Between the two covers of a 2 g RC servo, this frame holds every shaft centre to 0.02 mm, as moulded and dry; measure from the output axis and the lower rim, 16.2×8.2 mm with 0.8 mm corners, centred at x -4. An angle sensor (6 mm body 2.6 high, flat 2.6 mm toward -x, 1.4×1.6 mm bush) has its face at z 5.4, a 4×8 mm motor with a 1.94 mm pinion faces z 5.5 at x -8.175, and a 0.6 mm pin under 5 N starts at x -4.2, z 4.85, with gears resting at z 6.2 on the pin (6.7 mm wheel) and z 7.2 on the output axis. The upper cover, 7 mm inside, sits at z 6.1, the board's top at z 0, 0.9 mm screws pass at (3.15, ±3.15) and (-11.15, 3.15), and a 2.1×0.7 mm ribbon leaves through the lower cover's 2.24 mm slot, top at z -2.5; 200,000 yearly, in damp.

One moulding carries motor, pin and sensor, so their centres come from one tool and do not depend on assembly. PA6 fills 0.6 mm walls; its swelling, about 0.7 % in room air and more in damp, moves the 4.2 mm centre by 0.03 mm or more, which the gears must allow for.

The motor gets an undrafted sleeve, 3.95 mm in bore and 4.1 mm long, that grips nearly half the can. Damp that swells the PA6 by 1.3 % uses up the whole 0.05 mm of grip, so two dabs of flexible UV-curing acrylic in the sleeve's funnel must keep the can from turning. The sensor's bush enters a 1.39 mm hole, and two crush ribs meet its flat. The pin is pressed 1.35 mm deep into a 0.58 mm hole, over a 1.8 mm web. The rest of the deck is cored out to keep sections even.

On top, a small boss carries the lowest gear on each of the two axes. The one on the output axis is cut away at x -0.5 to clear the neighbouring wheel. Spigots 0.4 mm high centre the upper cover to 0.01 mm a side. Below, thin lips enter the lower cover against dust. A hood and tongue close the lead's slot, and a ridge dents the ribbon by 0.15 mm to hold it.

CAD program (CadQuery, mm):

```python
"""Middle case. The origin lies on the output axis, in the bottom face of the closed servo, 4.2 mm below the lower rim: take 4.2 from z here to get the brief's z."""

import cadquery as cq

LENGTH, WIDTH, CORNER_R = 16.2, 8.2, 0.8
LEAD_END = WIDTH / 2
MOTOR_END = LEAD_END - LENGTH
MIDDLE = LEAD_END - LENGTH / 2
LOWER_SEAM = 4.2
UPPER_SEAM = 10.3
DRAFT = 0.5
EDGE_R = 0.15
BLEND_R = 0.1
WALL = 0.6
INSIDE = WIDTH / 2 - WALL
FIT, SLIP = 0.03, 0.02  # a side at the lips and the tongue, and by which the small ends of two lead-ins and the hood's root are drawn in
SNUG = 0.01  # a side at the spigots that centre the top cover, and on the diameter in the hole for the potentiometer's bush
CLEAR = 0.15  # the gap between faces that must not meet
HOOD_W, HOOD_OUT, HOOD_LAND, HOOD_RAMP, HOOD_FOOT, HOOD_ARCH = 3.8, 0.6, 0.1, 0.5, 1.3, 1.9
SLOT_W, SLOT_FLOOR = 2.3, 1.0
GRIP_W, GRIP_H = 0.4, 0.15  # ridge that squeezes the ribbon by a fifth
DECK_UNDER, SEAT, SPIGOT_H = 9.6, 7.4, 0.4  # gear deck, the mouth of the pocket under it, the spigots on it
SLEEVE_END, MOTOR_PRESS = 5.6, 0.05  # the motor's sleeve, and its grip on the diameter
THRUST_D, THRUST_CUT = 2.6, -0.5  # seat of the second gear, cut back for the first wheel
LIP_H, LIP_CLEAR = 0.5, 2.2  # dust lips at the lower seam, which end short of the corners
RIB_XS, RIB_W, RIB_OUT = (-5.3, 1.8), 0.7, 0.6  # ribs that keep the board down
WEB_W, INNER_R = 1.8, 0.3  # web under the pin, inside corners
MOUTH, FUNNEL = 0.15, 0.3  # lead-in where the wall is thin, and where there is room
PINION_HOLE_D = 2.3
SCREW_IN = 0.95
CLEARANCE_D = 1.05
SCREW_BOSS_R = 1.1
SCREW_Y = WIDTH / 2 - SCREW_IN
TOP_SCREWS = [(LEAD_END - SCREW_IN, -SCREW_Y), (LEAD_END - SCREW_IN, SCREW_Y)]
BOTTOM_SCREW = (MOTOR_END + SCREW_IN, SCREW_Y)
FINE_MODULE = 0.15
MOTOR_PINION = 10
FIRST_WHEEL = 42
PINION_SHIFT = 0.5
PIN_X = -4.2
MOTOR_X = PIN_X - FINE_MODULE * ((MOTOR_PINION + FIRST_WHEEL) / 2 + PINION_SHIFT)
PIN_D = 0.6
PIN_FOOT = 9.05
PIN_PRESS = 0.02
END_PLAY = 0.1
FACE = 0.8
LEAD_IN = 0.2
STAGE = FACE + 2 * END_PLAY  # from wheel to wheel
FIRST_Z = UPPER_SEAM + END_PLAY  # the undersides of the stack follow from here
SECOND_Z = FIRST_Z + STAGE
KEY_CRUSH = 0.04
KEY_RIB = 0.2
MOTOR_D = 4.0
MOTOR_FACE = 9.7
POT_D = 6.0
POT_FLAT = 2.6
POT_BUSH_D = 1.4
POT_KEY_Y = 1.0  # two crush ribs on the potentiometer's flat
WIRE_D = 0.7


def level(z):
    return cq.Workplane("XY", origin=(0, 0, z))


def drafted(sketch, z, height):
    """Prisms on a level sketch that narrow away from it; a negative height hangs down."""
    return level(z).placeSketch(sketch).extrude(height, taper=DRAFT)


def case_outline():
    return cq.Sketch().push([(MIDDLE, 0)]).rect(LENGTH, WIDTH).reset().vertices().fillet(CORNER_R)


def room_outline():
    """The inside of the middle case and of the bottom cover, with its three screw bosses."""
    return (
        cq.Sketch()
        .push([(MIDDLE, 0)])
        .rect(LENGTH - 2 * WALL, 2 * INSIDE)
        .reset()
        .push([*TOP_SCREWS, BOTTOM_SCREW])
        .rect(2 * SCREW_BOSS_R, 2 * SCREW_BOSS_R, mode="s")
        .reset()
        .vertices("not(<X or >X or <Y or >Y)")
        .fillet(SCREW_BOSS_R)
        .reset()
        .vertices("<X or >X or <Y or >Y")
        .fillet(INNER_R)
    )


def gear_room(z, height, inset=0):
    """The inside of the top cover: round about the output, with one screw boss at the motor end."""
    half = INSIDE - inset
    end = MOTOR_END + WALL + inset
    boss_r = SCREW_BOSS_R + inset
    boss_x, boss_y = BOTTOM_SCREW[0] + boss_r, BOTTOM_SCREW[1] - boss_r
    return (
        level(z)
        .moveTo(0, -half)
        .threePointArc((half, 0), (0, half))
        .lineTo(boss_x, half)
        .lineTo(boss_x, boss_y)
        .lineTo(end, boss_y)
        .lineTo(end, -half)
        .close()
        .extrude(height)
        .edges("|Z")
        .edges("not(<X or <Y or >Y)")
        .fillet(boss_r)
        .edges("|Z")
        .edges("(<X or <Y or >Y) exc >X")
        .fillet(INNER_R - inset)
    )


def coring_outline():
    """Four pockets under the deck, between the walls, the two sockets and the ribs that tie them."""
    length = -MOTOR_END - WALL - 2 * FIT
    boss_side = BOTTOM_SCREW[0] + SCREW_BOSS_R + 2 * FIT
    return (
        cq.Sketch()
        .push([(-length / 2, 0)])
        .rect(length, 2 * (INSIDE - 2 * FIT))
        .reset()
        .circle((POT_D + CLEAR) / 2 + WALL, mode="s")
        .push([(MOTOR_X, 0)])
        .circle(MOTOR_D / 2 + WALL + FIT, mode="s")
        .rect(LENGTH, WEB_W, mode="s")
        .rect(WALL, WIDTH, mode="s")
        .reset()
        .push([(boss_side - LENGTH / 2, WIDTH / 2)])
        .rect(LENGTH, WIDTH, mode="s")
        .reset()
        .vertices()
        .fillet(INNER_R)
    )


def lip_outline():
    """Three tongues on the inner half of the wall: both sides and the motor end."""
    depth = WALL / 2 - FIT
    return (
        cq.Sketch()
        .push([(MIDDLE, INSIDE + depth / 2), (MIDDLE, -INSIDE - depth / 2)])
        .rect(LENGTH - 2 * LIP_CLEAR, depth)
        .reset()
        .push([(MOTOR_END + WALL - depth / 2, 0)])
        .rect(depth, WIDTH - 2 * LIP_CLEAR)
        .reset()
    )


def rib_outline():
    return (
        cq.Sketch()
        .push([(x, side * (INSIDE - RIB_OUT / 2 + EDGE_R / 2)) for x in RIB_XS for side in (-1, 1)])
        .rect(RIB_W, RIB_OUT + EDGE_R)
        .reset()
    )


def hood_outline():
    return (
        cq.Sketch()
        .push([(LEAD_END + (HOOD_OUT + FIT) / 2, 0)])
        .rect(HOOD_OUT - FIT, HOOD_W)
        .reset()
        .vertices(">X")
        .fillet(EDGE_R)
    )


def flatted(diameter, flat):
    """A circle with a flat that lies so far from its centre, toward -x."""
    return (
        cq.Sketch()
        .circle(diameter / 2)
        .push([(-flat - diameter / 2, 0)])
        .rect(diameter, diameter, mode="s")
        .reset()
    )


def make_middle_case():
    case = drafted(case_outline(), LOWER_SEAM, UPPER_SEAM - LOWER_SEAM).faces(">Z").edges().fillet(BLEND_R)
    # A spigot at each end of the deck centres the top cover; the second and the first gear rest on bosses
    case = case.union(gear_room(UPPER_SEAM, SPIGOT_H, SNUG).faces(">Z").edges().chamfer(LEAD_IN))
    case = case.union(level(UPPER_SEAM).circle(THRUST_D / 2).extrude(SECOND_Z - UPPER_SEAM))
    case = case.cut(
        cq.Workplane("XY", origin=(MOTOR_X, 0, UPPER_SEAM)).box(
            THRUST_CUT - MOTOR_X, WIDTH, SECOND_Z - UPPER_SEAM, centered=(False, True, False)
        )
    )
    case = case.union(level(UPPER_SEAM).center(PIN_X, 0).circle(WEB_W / 2).extrude(FIRST_Z - UPPER_SEAM))

    # Room for the board, the coring between the sockets, and lips with a lead-in
    case = case.cut(drafted(room_outline(), LOWER_SEAM, SEAT - LOWER_SEAM))
    case = case.cut(level(SEAT).placeSketch(coring_outline()).extrude(DECK_UNDER - SEAT))
    case = case.union(drafted(rib_outline(), DECK_UNDER, LOWER_SEAM - DECK_UNDER))
    lips = (
        level(LOWER_SEAM)
        .placeSketch(lip_outline())
        .extrude(-LIP_H)
        .faces("<Z")
        .edges("<X or <Y or >Y")
        .chamfer(MOUTH)
    )
    case = case.union(lips)

    # Motor sleeve: a plain seat without draft centres and grips half the length of the can
    sleeve = cq.Sketch().push([(MOTOR_X, 0)]).circle(MOTOR_D / 2 + WALL).reset()
    case = case.union(drafted(sleeve, SEAT, SLEEVE_END - SEAT))
    seat = (MOTOR_D - MOTOR_PRESS) / 2
    motor_bore = (
        cq.Workplane("XZ", origin=(MOTOR_X, 0, 0))
        .polyline(
            [
                (0, SLEEVE_END),
                (seat + FUNNEL, SLEEVE_END),
                (seat, SLEEVE_END + FUNNEL),
                (seat, MOTOR_FACE),
                (PINION_HOLE_D / 2, MOTOR_FACE),
                (PINION_HOLE_D / 2, UPPER_SEAM + SPIGOT_H),
                (0, UPPER_SEAM + SPIGOT_H),
            ]
        )
        .close()
        .revolve(360, (0, 0, 0), (0, 1, 0))
    )
    case = case.cut(motor_bore)
    # Pocket of the potentiometer: its bush is the pilot, and two crush ribs on its flat clock it without play
    case = case.cut(
        level(SEAT).placeSketch(flatted(POT_D + CLEAR, POT_FLAT + CLEAR / 2)).extrude(DECK_UNDER - SEAT)
    )
    case = case.union(
        level(SEAT)
        .pushPoints([(KEY_CRUSH - POT_FLAT - KEY_RIB, side * POT_KEY_Y) for side in (-1, 1)])
        .polygon(4, 2 * KEY_RIB)
        .extrude(DECK_UNDER - SEAT)
    )
    case = case.cut(level(DECK_UNDER).circle((POT_BUSH_D - SNUG) / 2).extrude(SECOND_Z - DECK_UNDER))
    case = case.cut(
        cq.Solid.makeCone(POT_BUSH_D / 2 + FUNNEL, POT_BUSH_D / 2 - SLIP, FUNNEL, cq.Vector(0, 0, DECK_UNDER))
    )
    # Blind seat of the gear pin
    case = case.cut(level(PIN_FOOT).center(PIN_X, 0).circle((PIN_D - PIN_PRESS) / 2).extrude(FIRST_Z - PIN_FOOT))
    case = case.cut(
        cq.Solid.makeCone(PIN_D / 2 - SLIP, PIN_D / 2 + MOUTH, MOUTH, cq.Vector(PIN_X, 0, FIRST_Z - MOUTH))
    )
    case = case.cut(
        level(LOWER_SEAM)
        .pushPoints([*TOP_SCREWS, BOTTOM_SCREW])
        .circle(CLEARANCE_D / 2)
        .extrude(UPPER_SEAM - LOWER_SEAM)
    )

    # Hood over the lead, ramped to the wall
    root = cq.Workplane("XY", origin=(LEAD_END, 0, LOWER_SEAM)).box(
        2 * EDGE_R, HOOD_W - 2 * SLIP, HOOD_RAMP, centered=(True, True, False)
    )
    ramp = (
        cq.Workplane("XZ")
        .polyline(
            [
                (LEAD_END + HOOD_OUT, LOWER_SEAM + HOOD_LAND),
                (LEAD_END + HOOD_OUT, LOWER_SEAM + HOOD_RAMP),
                (LEAD_END - FIT, LOWER_SEAM + HOOD_RAMP),
            ]
        )
        .close()
        .extrude(HOOD_W, both=True)
    )
    case = case.union(drafted(hood_outline(), LOWER_SEAM, HOOD_RAMP).union(root).cut(ramp))
    case = case.union(drafted(hood_outline(), LOWER_SEAM, HOOD_FOOT - LOWER_SEAM))
    # Its tongue shuts the slot in the bottom cover
    tongue = (
        cq.Sketch()
        .push([(LEAD_END + (EDGE_R - WALL) / 2, 0)])
        .rect(WALL + EDGE_R, SLOT_W - 2 * FIT)
        .reset()
    )
    case = case.union(drafted(tongue, LOWER_SEAM, SLOT_FLOOR + WIRE_D - LOWER_SEAM))
    # The cheeks of its arch hold the ribbon in line while the bottom cover goes on
    arch = (
        cq.Sketch()
        .push([(0, (SLOT_FLOOR + HOOD_ARCH) / 2)])
        .trapezoid(SLOT_W + 2 * CLEAR, HOOD_ARCH - SLOT_FLOOR, 80)
        .reset()
        .vertices(">Y")
        .fillet(EDGE_R)
    )
    case = case.cut(cq.Workplane("YZ", origin=(LEAD_END, 0, 0)).placeSketch(arch).extrude(2 * HOOD_OUT))
    # Strain relief: the case screws press this ridge into the ribbon
    grip = (
        cq.Sketch()
        .push([(LEAD_END - WALL / 2, SLOT_FLOOR + WIRE_D - GRIP_H / 2)])
        .trapezoid(GRIP_W, GRIP_H, 60, angle=180)
        .reset()
    )
    return case.union(cq.Workplane("XZ").placeSketch(grip).extrude(3 * WIRE_D / 2, both=True))


result = make_middle_case()
```
